This part joins the two wheel legs of a 10 kg balancing robot to the body above; 30 are needed a year, for dry indoor use. With x to the right and y forward from its centre, each leg's flat top meets the underside with two M5 screws, at (113, −3) and (113, 21), and two 4 mm dowels, at (113, −12) and (113, 29.5), the left leg being the same turned by 180°; above stand four 12 mm pillars with M5 threads at (±42, ±26), and a cover held by M3 screws at (±46, 0), while bundles of leads up to 13 mm across pass at x = −20, 0 and 20. One wheel, 167.5 mm from the middle, may carry the whole 98 N, and a round roof leaves 74 mm of width at the upper face and 300 mm of length.

Everything meets this part on two parallel faces, so a flat plate does the job: 248 × 68 × 6 mm of 6061-T6, laser-cut and tumbled. The 68 mm width stays inside the 74 mm under the roof.

The worst bending is at the pillars: 98 N × 125.5 mm = 12.3 N m. Two 5.5 mm holes leave 57 mm of width there, so the section modulus is 57 × 6² / 6 = 342 mm³ and the stress 36 MPa, far below the alloy's yield. The thickness also lets the M3 cover screws grip over 5 mm, so they need no nuts.

The laser cuts the 5.5 mm clearance holes and the three 16 mm lead holes, which take snap-in bushes. It isn't accurate enough to set the wheels square, so the four dowel holes are reamed to 4.02 mm on the mill, with a lead-in on the underside where the dowels enter. The M3 holes are tapped in the same set-up.

The model, in CadQuery:

```python
"""Chassis."""

import cadquery as cq

CHASSIS_HALF, CHASSIS_Y, CHASSIS_Z = 124, 34, (164, 170)
PILLARS = [(x, y) for x in (-42, 42) for y in (-26, 26)]
FENDER_SCREWS = [(-46, 0), (46, 0)]
CHASSIS_HOLES = [(-20, 0), (0, 0), (20, 0)]
CABLE_HOLE_D = 16
CARRIER_SCREWS = [(-3, 113), (21, 113)]  # y and x on the right leg's top; a spanner reaches them through the roof's open end
CARRIER_DOWELS, LEG_DOWEL = [(-12, 113), (29.5, 113)], (4, 12)  # they set the wheel square to the chassis
SLIP = 0.02  # the dowel holes are this much over the dowels
LEAD_IN = 0.3  # chamfer at the mouths of the dowel holes


def on_chassis(points):
    """Turns points on the right leg's top into x and y on the plate, for both legs."""
    return [(side * z, side * x) for side in (1, -1) for x, z in points]


result = (
    cq.Workplane("XY")
    .box(2 * CHASSIS_HALF, 2 * CHASSIS_Y, CHASSIS_Z[1] - CHASSIS_Z[0], centered=(True, True, False))
    .edges("|Z")
    .fillet(3)
    .faces(">Z")
    .workplane(origin=(0, 0, 0))
    .pushPoints(PILLARS + on_chassis(CARRIER_SCREWS))
    .hole(5.5)
    .pushPoints(CHASSIS_HOLES)
    .hole(CABLE_HOLE_D)
    .pushPoints(FENDER_SCREWS)
    .hole(3)
    .pushPoints(on_chassis(CARRIER_DOWELS))
    .hole(LEG_DOWEL[0] + SLIP)
    # the dowel holes are the second smallest on the underside
    .faces("<Z")
    .edges(cq.selectors.RadiusNthSelector(1))
    .chamfer(LEAD_IN)
)
```
